- Side frame of a roller conveyor on a mobile robot.
- Datum: middle of the bed, at roller-axis height; x lengthways, z up, y outward from the axles' ends.
- Ten rollers, x = ±45 to ±405 at 90 pitch. Eight have 15 mm axles, tapped M8.
- Motor rollers at ±135: 12 mm studs, 14.5 long, with a 5 mm lead out of the end. Each gets an outer torque plate with M6 screws 45 either side; 15 N m.
- All rollers are lowered between standing frames. Loads pass at z = 25.
- Crossbeams: top at z = -94; M8 at x = ±360, y = 18.
- Tie rods: M8 at x = ±375, z = -54.
- Guide brackets on top: M8 at x = -390 and 270, y = 18.
- Control card outside: M4 at x = ±90, z = -44.
- End caps: pegs snap into 5 mm holes in both flanges at x = ±442, y = 18. An outer cover hooks behind the lips, 91 mm apart.
- Plugs pass: 15 mm from below at x = -300, y = 16.5; 9 mm at x = ±345, z = -75.
- Load: 1,470 N, mid-bed.
- 50 a year.

The frame is a beam over 720 mm that must also open upward for every roller. I fold a lipped channel from 2.5 mm DC01: 900 long, 115 high, 33 deep, with 12 mm lips. Its open side faces outward, so card and torque plates lie inside it. The top ends at z = 21, 4 mm under the loads.

Axle slots, 8.5 wide, run in from the top edge every 30 mm. At ±135 they are 12.4 wide and cut 16 mm into the flange, so a motor roller drops in with its stud. That is the weakest section: 735 N x 225 mm / 8,600 mm³ = 19 MPa. The narrower slots beside the middle see slightly more, about 23 MPa.

The flange slot ends 1.5 mm beyond the stud, too little for the 5 mm lead if the roller comes down level. So its plug is passed through the web's slot first, and the roller is lowered stud end first, tilted and drawn back 20 mm over the other frame. Once the stud is below the flange, it is pushed home and the other end let down.

The 30 mm pitch also places the M8 holes in both flanges and the slots for the tie rods. The plugs get 18 and 12 mm holes. The lips are folded first, and the 18 mm hole is drilled between the bends. The edges on the side toward the rollers are brushed before folding, as the piece is too long to tumble. Broken on the outline and the regular holes and slots alone, they would leave the 12.4 mm slots and the holes for torque plates, card and plugs sharp. So the program breaks that side's edges after the last cut, all by 0.3 mm; the 18 mm hole gets it by hand after drilling.

The part in CadQuery (millimetres):

```python
"""Drive frame. It holds the roller card, and takes the motor rollers' studs from above, leads and all.
Drawn in its place on the robot, from the floor: the brief's datum lies at (0, 372, 780)."""

import cadquery as cq

CLEAR = {3: 3.4, 4: 4.5, 5: 5.5, 6: 6.6, 8: 9, 10: 11}
EDGE_BREAK = 0.3  # on the cut edges that a hand meets
GRID = 30
LOOM_ENTRY = (-300, 388.5)
LOOM_HOLE = 18
EYE_HOLE = 12
SIDE_Z, SIDE_H, SIDE_L, SIDE_Y, SIDE_W, SIDE_T, SIDE_LIP = 686, 115, 900, 372, 33, 2.5, 12
SIDE_TOP = SIDE_Z + SIDE_H
SIDE_HOLE_Y, SIDE_HOLE_Z, SIDE_SLOT_Z, SIDE_SLOT, AXLE_SLOT, SIDE_NOTCH = 390, 705, (726, 746), (14, 9), 8.5, 7
PEG_X = 442
PEG_HOLE = 5
EDGE_NOTCH_X, EDGE_NOTCH_W = 390, 20
ROLLERS = 10
ROLLER_PITCH = 90
ROLLER_Z = 780
ROLLER_X = [(k - (ROLLERS - 1) / 2) * ROLLER_PITCH for k in range(ROLLERS)]
DRIVEN = (3, 6)  # the fourth and the seventh roller hold the motors, each for its half of the bed
STUD_L = 14.5
STUD_SLOT = 12.4
TORQUE_SCREWS = 90
CARD_X = 0
CARD_Z = 736
CARD_SCREWS = 180
EYE_LEAD_X = 345


def web_plane(z=0):
    """The outer face of the web, with its origin at height z."""
    return cq.Workplane("XZ", origin=(0, SIDE_Y, z))


def punched_frame():
    """The folded channel with its regular holes, slots and notches."""
    t, stations = SIDE_T, SIDE_L // GRID
    middle = (0, SIDE_Y + SIDE_W / 2, SIDE_Z + SIDE_H / 2)
    inside = cq.Workplane("XY").box(SIDE_L, SIDE_W - 2 * t, SIDE_H - 2 * t).edges("|X").fillet(t)
    mouth = cq.Workplane("XY").box(SIDE_L, SIDE_W, SIDE_H - 2 * SIDE_LIP).translate((0, SIDE_W / 2, 0))
    frame = (
        cq.Workplane("XY")
        .box(SIDE_L, SIDE_W, SIDE_H)
        .edges("|X")
        .fillet(2 * t)
        .cut(inside)
        .cut(mouth)
        .translate(middle)
    )

    frame = (
        frame.copyWorkplane(web_plane(SIDE_TOP))
        .rarray(GRID, 1, stations, 1)
        .slot2D(2 * (SIDE_TOP - ROLLER_Z) + AXLE_SLOT, AXLE_SLOT, 90)
        .cutBlind(-SIDE_NOTCH)
    )
    for z in SIDE_SLOT_Z:
        frame = (
            frame.copyWorkplane(web_plane(z))
            .rarray(GRID, 1, stations, 1)
            .slot2D(*SIDE_SLOT)
            .cutBlind(-SIDE_NOTCH)
        )
    frame = (
        frame.copyWorkplane(web_plane(SIDE_HOLE_Z))
        .rarray(GRID, 1, stations, 1)
        .circle(CLEAR[8] / 2)
        .cutBlind(-SIDE_NOTCH)
    )
    frame = (
        frame.copyWorkplane(web_plane(SIDE_Z))
        .pushPoints([(-EDGE_NOTCH_X, 0), (EDGE_NOTCH_X, 0)])
        .rect(EDGE_NOTCH_W, 2 * SIDE_NOTCH)
        .cutBlind(-SIDE_NOTCH)
    )
    return (
        frame.copyWorkplane(cq.Workplane("XY", origin=(0, SIDE_HOLE_Y, 0)))
        .rarray(GRID, 1, stations - 1, 1)
        .circle(CLEAR[8] / 2)
        .pushPoints([(-PEG_X, 0), (PEG_X, 0)])
        .circle(PEG_HOLE / 2)
        .cutBlind(SIDE_TOP)
    )


def brushed(piece, width):
    """The frame, too long for the tumbler, with the edges broken all round its outer side."""
    bend = 2 * SIDE_T
    seams_y = (SIDE_Y + bend, SIDE_Y + SIDE_W - bend)
    seams_z = (SIDE_Z + bend, SIDE_TOP - bend)

    def is_seam(edge):
        """Whether a flat runs smoothly into a bend at this edge."""
        c = edge.Center()
        return any(abs(c.y - y) < 1e-3 for y in seams_y) or any(abs(c.z - z) < 1e-3 for z in seams_z)

    flats = piece.faces("<Y or >Y or <Z or >Z").edges().filter(lambda e: not is_seam(e))
    bends = piece.edges("%CIRCLE").filter(lambda e: abs(e.radius() - bend) < 1e-4)
    return piece.newObject(flats.vals() + bends.vals()).chamfer(width)


frame = punched_frame()  # left as cut until the last opening is in
frame = (
    frame.copyWorkplane(web_plane())
    .pushPoints([(ROLLER_X[k], SIDE_TOP) for k in DRIVEN])
    .slot2D(2 * (SIDE_TOP - ROLLER_Z) + STUD_SLOT, STUD_SLOT, 90)
    .pushPoints([(ROLLER_X[k] + i * TORQUE_SCREWS / 2, ROLLER_Z) for k in DRIVEN for i in (-1, 1)])
    .circle(CLEAR[6] / 2)
    .pushPoints([(CARD_X + i * CARD_SCREWS / 2, CARD_Z) for i in (-1, 1)])
    .circle(CLEAR[4] / 2)
    .pushPoints([(i * EYE_LEAD_X, SIDE_HOLE_Z) for i in (-1, 1)])
    .circle(EYE_HOLE / 2)
    .cutBlind(-STUD_L - 1.5)
)
frame = (
    frame.copyWorkplane(cq.Workplane("XY", origin=(*LOOM_ENTRY, SIDE_Z)))
    .circle(LOOM_HOLE / 2)
    .cutBlind(SIDE_T)
)

result = brushed(frame, EDGE_BREAK)
```
